- Carries a small photoelectric sensor that looks up and finds a mark on the underside of a carousel.
- Datum: the top of the plate it stands on, and the sensor's back face.
- The sensor is 28 mm wide, 11 deep and 21 high, weighs 12 g, and has two M3 threads in its back, at heights of 33 and 44 mm. Its top is then at 49 mm.
- The carousel's underside turns at a height of 59 mm and can come down to 56.
- The plate has two M4 threads, 17 and 29 mm behind the sensor's back face, in line with the M3 threads.
- Damp, sometimes splashed with salty water. Twenty a year are needed.

With 12 g to carry, only stiffness in handling and rust matter. A strip of 1.52 mm stainless 304, 14 mm wide and folded once, does it.

The leg is 50 mm high. It backs the sensor over its whole height and stays 6 mm below the carousel even at its lowest. The foot runs 36 mm to the rear, away from the sensor, so both M4 screws can be reached from above. Its holes are 4.5 mm, at 17 and 29 mm. Two screws in line also keep the bracket from turning.

The leg's 3.4 mm holes at 33 and 44 mm take the sensor's screws from behind. The strip is laser cut, folded, tumbled and passivated.

CAD program (CadQuery, mm):

```python
"""Sensor bracket. The foot lies on z = 0 and runs back; the leg stands on y = 0."""

import cadquery as cq

SKIN = 1.52
CLEAR = {3: 3.4, 4: 4.5, 5: 5.5, 6: 6.6, 8: 9}
HOME_AT = (-178, 265)
HOME_SCREWS = [(-178, 282), (-178, 294)]

# foot, bend and leg in one section; inside radius SKIN
bracket = (
    cq.Workplane("YZ")
    .moveTo(36, 0)
    .lineTo(2 * SKIN, 0)
    .tangentArcPoint((0, 2 * SKIN), relative=False)
    .lineTo(0, 50)
    .lineTo(SKIN, 50)
    .lineTo(SKIN, 2 * SKIN)
    .tangentArcPoint((2 * SKIN, SKIN), relative=False)
    .lineTo(36, SKIN)
    .close()
    .extrude(14 / 2, both=True)
)

foot_holes = (
    cq.Workplane("XY")
    .pushPoints([(0, y - HOME_AT[1]) for _, y in HOME_SCREWS])
    .circle(CLEAR[4] / 2)
    .extrude(SKIN)
)
leg_holes = (
    cq.Workplane("XZ")
    .pushPoints([(0, z) for z in (33, 44)])
    .circle(CLEAR[3] / 2)
    .extrude(-SKIN)
)

result = bracket.cut(foot_holes).cut(leg_holes)
```
